- Skirt round the mechanism of a coupling head. It keeps off rain and knocks and carries no towing load.
- Datum: the middle of the head, at the underside of the metal plate from which the skirt hangs.
- The plate has four countersunk holes for the skirt's M4 screws, 134 mm apart across and 124 mm apart lengthwise, about the middle.
- Lid above: 160 by 290 mm, corners 16 mm, wall 3 mm, its lower edge 22 mm below the datum. From there up its walls lean in by 5 degrees.
- Base below: 114 by 174 mm, centred 7 mm behind the middle, its top 86 mm below the datum. The head rocks over it, front down by up to 24 degrees and rear down by up to 4, about a cross axis 25 mm behind the middle and 47 mm down.
- Two latch bolts, 36 mm wide, slide out at the ends in the 20 mm just under the plate.
- A release screw with a 10 mm head must be reached from the right, as seen from the front, 97 mm behind the middle and 47 mm down. Its head stands 74 mm out.
- Painted look, wet grass, 50 a year without tooling.

This is a tapering tube with bosses inside, so for 50 a year I print it in PA12 and paint it. The walls are 3 mm at the foot, measured level, and thicker above. Square to its slope the front is 2.6 mm at the foot, which still stands up to knocks.

The top matches the lid at 160 by 290 mm. Toward the bottom it narrows to 124 by 238 mm, which leaves 118 mm inside, 2 mm a side more than the base. The head rocks only fore and aft, so that side gap stays the same, while the extra length leaves room for the swing. The bottom is open so that the skirt can drop over the base.

A thin lip, 4 mm high, rises inside the lid's edge and makes a lap against rain. It is cut away over 38 mm at each end, because the latch bolts pass there. Four bosses along the sides reach up to the plate and hold M4 inserts, so the skirt hangs from metal and the lid comes off on its own. A 12 mm hole in the right wall lets the release screw's head through.

CAD program (CadQuery, mm):

```python
"""Head shell. A skirt that hangs from the metal plate, open below so that it passes over the base. The brief's datum is at x = 0, y = 0, z = 372 (PLATE_Z); x points right as seen from the front, y to the rear and z up."""

import cadquery as cq

SIDES = (-1, 1)
PLINTH_SHIFT = 7
CHEEK_X = 31
CHEEK_T = 10
HANGER_T = 8
PIVOT_FLANGE, HEAD_PLAY = 1.5, 0.6  # with the three sizes above, these set where the release screw's hole begins
LEVEL_LOCK = (97, 325)
HEAD_SIZE, HEAD_FOOT, HEAD_CORNER, HEAD_Z, HEAD_WALL, LID_TAPER = (160, 290), (124, 238), 16, (292, 350, 380), 3, 5
PLATE_T = 5
SHELL_SCREWS = (134, 124)
BOLT_W = 36
BOLT_TIP = -168
CAP_HEAD = {3: 5.5, 4: 7, 5: 8.5, 6: 10, 8: 13, 10: 16}
INSERT_D, INSERT_L = 5, 8


def corners(size, y=0):
    return [(a * size[0] / 2, y + b * size[1] / 2) for a in SIDES for b in SIDES]


PLATE_Z = HEAD_Z[2] - HEAD_WALL - PLATE_T
CHEEK_OUT = CHEEK_X + CHEEK_T
HANGER_X = CHEEK_OUT + PIVOT_FLANGE + HEAD_PLAY
HANGER_OUT = HANGER_X + HANGER_T


def rounded(size, corner, y=0, z=0):
    sketch = cq.Sketch().rect(*size).vertices().fillet(corner).reset()
    return sketch.moved(cq.Location((0, y, z)))


def less(size, by):
    return size[0] - 2 * by, size[1] - 2 * by


SHELL_PLACES = corners(SHELL_SCREWS)

w, (z0, z1, _) = HEAD_WALL, HEAD_Z
inside = less(HEAD_SIZE, w + 2.3)

skirt = (
    cq.Workplane("XY")
    .placeSketch(rounded(HEAD_FOOT, HEAD_CORNER, PLINTH_SHIFT, z0), rounded(HEAD_SIZE, HEAD_CORNER, 0, z1))
    .loft()
)
lip = (
    cq.Workplane("XY")
    .placeSketch(rounded(less(HEAD_SIZE, w + 0.3), HEAD_CORNER - w - 0.3, 0, z1))
    .extrude(4, taper=LID_TAPER)
)
cavity = (
    cq.Workplane("XY")
    .placeSketch(
        rounded(less(HEAD_FOOT, w), HEAD_CORNER - w, PLINTH_SHIFT, z0),
        rounded(inside, HEAD_CORNER - w - 2, 0, z1 - 3),
    )
    .loft()
)
mouth = cq.Workplane("XY").placeSketch(rounded(inside, HEAD_CORNER - w - 2, 0, z1 - 3)).extrude(10)
bolt_gap = cq.Workplane("XY", origin=(0, 0, z1)).box(BOLT_W + 2, -2 * BOLT_TIP, 5, centered=(True, True, False))

plate_plane = cq.Workplane("XY", origin=(0, 0, PLATE_Z))
posts = plate_plane.pushPoints(SHELL_PLACES).rect(inside[0] - SHELL_SCREWS[0], 12).extrude(-(PLATE_Z - z1 + 10))
inserts = plate_plane.pushPoints(SHELL_PLACES).circle(INSERT_D / 2).extrude(-(INSERT_L + 1.5))

# for the release screw
screw_hole = (
    cq.Workplane("YZ", origin=(HANGER_OUT, *LEVEL_LOCK))
    .circle((CAP_HEAD[6] + 2) / 2)
    .extrude(HEAD_SIZE[0] / 2)
)

result = (
    skirt.union(lip)
    .cut(cavity)
    .cut(mouth)
    .cut(bolt_gap)
    .union(posts)
    .cut(inserts)
    .cut(screw_hole)
)
```
